One piece joins a small aircraft's tail to its boom. Datum: the boom's axis and its rear end.

- Boom: carbon tube, Ø22, with an upright Ø3 cross pin 26 ahead of its end.
- Stabiliser: foam, 6 thick, nose up 3°. Its mid-plane is 6 above the axis at the elevator's hinge line, 126 aft. Its 6 × 6 rear spar ends at 123. Two screws at ±13 across, 79 aft.
- Fin: 6 thick, with a 6 × 8 spruce post, rear face at 110 aft. The post may reach down to the axis.
- Two pushrods in Ø5 sleeves, ±4.5 across and 5.2 below. Behind the sleeves they step outward; their clevises, about 12 out to each side, move between 88 and 135 aft.
- Rudder's wire: Ø2, upright at 113 aft.
- Tail skid: Ø2.5 wire, 16 below, with a hook at 16 aft.

Loads: 5 N sideways on the fin's tip, 239 above the axis; 22 N up or down on the stabiliser. Weight here is costly. Two a year.

Twist decides the shape. The fin's 5 N makes 5 × 239 = 1.2 N m about the boom. In an open channel with 1 mm walls that is nearly 60 MPa of shear, twice what PA12 bears. Closed by the stabiliser's saddle into a box, 34 wide outside, it sees about 1 MPa. Such a box with sockets inside is easily sintered, in one piece.

A sleeve of 25 outside and 22.3 inside is bonded over the boom's last 56 mm, and the pin sets its angle. The 1.5 mm saddle lies at 3° and carries foam and spar.

The fin's post stands in a socket 23 deep. Its bending is 5 × 216 / 48 = 22.5 MPa, which spruce bears. Two cheeks hold the foam's root.

The box's 3 mm end frame has two windows for the clevises, and a web runs between the rods. The skid lies in a groove below, its hook in a boss, with pilot holes for a strap.

CAD program (build123d, mm):

```python
"""Tail mount. A sleeve on the boom's end, a saddle for the stabiliser and its spar, a socket for the fin's post, and a closed keel that takes their twist to the boom.
x points left, y aft and z up; the boom's axis lies at z = -36 and its rear end at y = 1126."""

import math
from build123d import *

SIDES = (1, -1)  # left, right
GLUE, PLAY, FIT, LEAD_IN = 0.1, 0.2, 0.3, 0.4  # FIT is the room in printed seats
PILOT = 1.7
BOOM, BOOM_Z, BOOM_Y = (22, 21), -36, (510, 1126)
SOCKET_D = 25
BOOM_PIN = 3
BOOM_PINS = (546, 1100)
TAIL_SLEEVE, SADDLE_HALF, SADDLE = (1070, 1130), 18, 1.5
KEEL = [(TAIL_SLEEVE[1], SOCKET_D, 12), (1175, 34, 6), (1229, 34, 6)]  # a closed box under the saddle: station, width, corner
KEEL_WALL, KEEL_FRAME, KEEL_WINDOW = 1, 3, ((3, 15.3), 8)  # the clevises work through two windows in its end frame
STAB_Z = -30
STAB_THICK = 6
SPRUCE = 6
STAB_INCIDENCE = 3  # degrees, nose up, about the elevator's hinge
STAB_SCREW = (13, 1205)
ELEVATOR_Y = 1252
ELEVATOR_THROW = 30
RUDDER_Y = 1239
FIN_THICK = 6
FIN_TAB = 1165
FIN_POST, FIN_SOCKET = 8, (-36, -13)  # the post's chord; its socket's floor and mouth
FIN_CHEEK = (1.5, 4)  # a strip on each side of the fin's root: wall, height over the stabiliser
FIN_SEAT = FIN_THICK + FIT + 2 * FIN_CHEEK[0]
STAB_TOP, STAB_BOTTOM = STAB_Z + STAB_THICK / 2, STAB_Z - STAB_THICK / 2
SKID_WIRE, SKID_Z, SKID_HOOK, SKID_STRAP_Y, SKID_SCREW_X = 2.5, BOOM_Z - 16, 1142, 1158, 6.5
SKID = [(0, SKID_HOOK, SKID_Z + 6), (0, SKID_HOOK, SKID_Z), (0, 1180, SKID_Z), (0, 1222, -104), (0, 1238, -100)]
TAIL_HORN = 12
HINGE_GAP = 3
WIRE, WIRE_BEND = 2, 4
ROD_X = 4.5
ROD_SLEEVE = (5, 4)
ROD_Z = STAB_Z - TAIL_HORN * (1 + math.cos(math.radians(ELEVATOR_THROW))) / 2


def block(x, y, z, mode=Mode.ADD):
    """A box between two values on each axis."""
    low, size = zip(*[(min(pair), abs(pair[1] - pair[0])) for pair in (x, y, z)])
    add(Solid.make_box(*size, Plane(low)), mode=mode)


def peg(d, start, way, length, mode=Mode.ADD):
    add(Solid.make_cylinder(d / 2, length, Plane(start, z_dir=way)), mode=mode)


def bore(d, start, way, length):
    peg(d, start, way, length, Mode.SUBTRACT)


def lead_in(d, mouth, way):
    add(Solid.make_cone(d / 2 + LEAD_IN, d / 2, LEAD_IN, Plane(mouth, z_dir=way)), mode=Mode.SUBTRACT)


def window(x, y, radius=0, mode=Mode.SUBTRACT):
    """A rectangle between two values on each axis of a sketch."""
    with Locations((sum(x) / 2, sum(y) / 2)):
        size = abs(x[1] - x[0]), abs(y[1] - y[0])
        RectangleRounded(*size, radius, mode=mode) if radius else Rectangle(*size, mode=mode)


def about(middle, size):
    return middle - size / 2, middle + size / 2


STAB = Pos(0, ELEVATOR_Y, STAB_Z) * Rot(X=-STAB_INCIDENCE) * Pos(0, -ELEVATOR_Y, -STAB_Z)
FIN_END, STAB_END = RUDDER_Y - HINGE_GAP, ELEVATOR_Y - HINGE_GAP
POST_FRONT = FIN_END - FIN_POST
FIN_SOCKET_Y = POST_FRONT - FIT / 2 - FIN_CHEEK[0], STAB_END - SPRUCE - FIT


def keel_box(wall):
    """The keel under the stabiliser's saddle, or with a wall the room inside it."""
    with BuildPart() as box:
        for y, width, corner in KEEL:
            with BuildSketch(Plane.XZ.offset(-y)), Locations((0, BOOM_Z)):
                RectangleRounded(width - 2 * wall, SOCKET_D - 2 * wall, corner - wall)
        loft(ruled=True)
        if wall:
            split(bisect_by=Plane.XZ.offset(KEEL_FRAME - KEEL[-1][0]))
    return box.part


(front, back), (_, knee, end) = TAIL_SLEEVE, (row[0] for row in KEEL)
(floor, mouth), (cheek, cheek_height) = FIN_SOCKET, FIN_CHEEK
with BuildPart() as saddle:  # in the stabiliser's axes
    with BuildSketch(Plane.XY.offset(STAB_BOTTOM - SADDLE)):
        Polygon(*[(s * x, y) for s in SIDES for x, y in ((SOCKET_D / 2 - 1, back - 1), (SADDLE_HALF, knee - 5), (SADDLE_HALF, STAB_END - 0.5))[::s]], align=None)
    extrude(amount=SADDLE)
    for s in SIDES:
        peg(5.5, (s * STAB_SCREW[0], STAB_SCREW[1], STAB_BOTTOM), (0, 0, 1), STAB_THICK)
        bore(PILOT, (s * STAB_SCREW[0], STAB_SCREW[1], STAB_TOP), (0, 0, -1), STAB_THICK + SADDLE)
        # The fin's root is bonded between two cheeks
        block((s * (FIN_SEAT / 2 - cheek), s * FIN_SEAT / 2), (FIN_TAB + 2, FIN_SOCKET_Y[0] + 1), (STAB_BOTTOM, STAB_TOP + cheek_height))
with BuildPart() as part:
    add(keel_box(0))
    block(about(0, 2 * SKID_SCREW_X + 7), (SKID_HOOK - 5, knee - 5), (SKID_Z - SKID_WIRE / 2 + FIT, BOOM_Z - 4))
    add(keel_box(KEEL_WALL), mode=Mode.SUBTRACT)
    block(about(0, 1.5), (back, knee), (BOOM_Z - SOCKET_D / 2 + KEEL_WALL / 2, BOOM_Z + SOCKET_D / 2))  # web between the rods
    split(bisect_by=Plane(STAB).offset(STAB_BOTTOM - 1), keep=Keep.BOTTOM)
    with BuildSketch(Plane.XZ.offset(-end)):
        for s in SIDES:
            window([s * x for x in KEEL_WINDOW[0]], about(ROD_Z, KEEL_WINDOW[1]), 1, Mode.ADD)
    extrude(amount=KEEL_FRAME, mode=Mode.SUBTRACT)
    peg(SOCKET_D, (0, front, BOOM_Z), (0, 1, 0), back - front)
    chamfer(part.edges().sort_by(Axis.Y)[0], 0.3)
    add(STAB * saddle.part)
    # The post's socket stands on the keel's end frame, and runs on round the rudder's wire to the stabiliser's spar
    block(about(0, FIN_SEAT), FIN_SOCKET_Y, (ROD_Z + 3 + FIT, mouth))
    with BuildSketch(Plane.XY.offset(mouth)):
        window(about(0, FIN_THICK + FIT), (POST_FRONT - FIT / 2, FIN_END + FIT / 2), mode=Mode.ADD)
    extrude(amount=floor - mouth, mode=Mode.SUBTRACT)
    chamfer(part.faces().sort_by(Axis.Z)[-1].inner_wires()[0].edges(), LEAD_IN)
    bore(WIRE + 2 * PLAY, (0, RUDDER_Y, mouth), (0, 0, -1), mouth - ROD_Z)
    bore(BOOM[0] + FIT, (0, front, BOOM_Z), (0, 1, 0), BOOM_Y[1] - front)
    lead_in(BOOM[0] + FIT, (0, front, BOOM_Z), (0, 1, 0))
    bore(BOOM_PIN + GLUE, (0, BOOM_PINS[1], BOOM_Z - SOCKET_D), (0, 0, 1), 2 * SOCKET_D)
    # The skid lies in a groove, and its hook stands in a boss
    groove = about(0, SKID_WIRE + FIT)
    block(about(0, SKID_WIRE + 2.5), about(SKID_HOOK, SKID_WIRE + 4), (SKID_Z + 2, SKID[0][2] + 1.5))
    block(groove, (SKID_HOOK, knee), (SKID_Z - 2, SKID_Z + SKID_WIRE / 2), Mode.SUBTRACT)
    block(groove, (SKID_HOOK, SKID_HOOK + WIRE_BEND), (SKID_Z - 2, SKID_Z + WIRE_BEND - 0.6), Mode.SUBTRACT)
    block(groove, about(SKID_HOOK, SKID_WIRE + FIT), (SKID_Z - 2, SKID[0][2] + 0.5), Mode.SUBTRACT)
    for s in SIDES:
        bore(ROD_SLEEVE[0] + FIT, (s * ROD_X, BOOM_Y[1], ROD_Z), (0, 1, 0), back - BOOM_Y[1])
        bore(PILOT, (s * SKID_SCREW_X, SKID_STRAP_Y, SKID_Z - 1), (0, 0, 1), 6)

result = part.part
```
